A robot's battery slides in lengthwise on a steel floor plate and must not shift when the robot brakes. One stop stands at each end; the rear one is taken off to change the pack.

1. The pack weighs 10 kg and is 240 mm long, 200 mm wide. Measure from its centre.
2. A foam pad, 100 mm wide, 20 mm high and 6 mm thick, goes between pack and stop, 10 to 30 mm above the floor plate, and should be squeezed to 4 mm.
3. The floor plate has tapped M6 holes 142 mm from the pack's centre, 55 mm to each side. The pack slides on two plastic strips glued to the plate, 82 to 94 mm to each side of the middle, which run on past the rear stop. In front, a motor driver begins 156.5 mm from the pack's centre.
4. Braking on a ramp pushes with 25 N.
5. The pack's plugs sit high on its rear face and must stay reachable.
6. 400 pieces a year.

An angle of 2 mm galvanised sheet, folded once, is enough. Its upright face stands 124 mm from the pack's centre, 4 mm off the pack's end, so the pad has its set squeeze, without any adjustment, once the stop is pushed in by hand until its holes meet the tapped ones. The screws then hold it there.

The face is 160 mm wide and 36 mm high. That backs the whole pad, leaves 2 mm to the strip on each side and stays well below the plugs. The push acts about 20 mm up: 25 x 20 / 107 = 5 MPa at the fold, so thickness is no issue. The 30 mm foot points away from the pack, where a key reaches both screws from above, and ends 154 mm from the pack's centre, 2.5 mm short of the driver. Its two holes are 6.6 mm.

The part in OpenSCAD (millimetres):

```openscad
// Battery stop. One at each end squeezes the battery between two pads; with the rear one off, the battery slides out.

$fn = 96;
eps = 0.01;

CLEAR_6 = 6.6;  // clearance hole
SHEET = 2;
BATTERY = [240, 200, 125];
PAD_FITTED = 4;
STOP = [160, 30, 36];  // width, foot, height
STOP_SCREW = [142, 55];
STOP_X = BATTERY[0] / 2 + PAD_FITTED;

width = STOP[0];
foot = STOP[1];
height = STOP[2];

function arc(centre, r, start, end, steps = $fn / 4) =
    [for (i = [0 : steps])
        let (a = start + (end - start) * i / steps)
        centre + r * [cos(a), sin(a)]];

// The section of an upright and a foot in bent sheet, with its outer corner at the origin.
module bent(foot, height, t) {
    centre = [2 * t, 2 * t];
    polygon(concat(
        [[0, height]],
        arc(centre, 2 * t, 180, 270),
        [[foot, 0], [foot, t]],
        arc(centre, t, 270, 180),
        [[t, height]]
    ));
}

// Each point on the left side, then on the right.
module bores(point, d) {
    for (side = [-1, 1])
        translate([point[0], side * point[1], -eps])
            cylinder(d = d, h = SHEET + 2 * eps);
}

module stop() {
    difference() {
        translate([STOP_X, 0, 0])
            rotate([90, 0, 0])
                linear_extrude(height = width, center = true)
                    bent(foot, height, SHEET);
        bores(STOP_SCREW, CLEAR_6);
    }
}

stop();
```
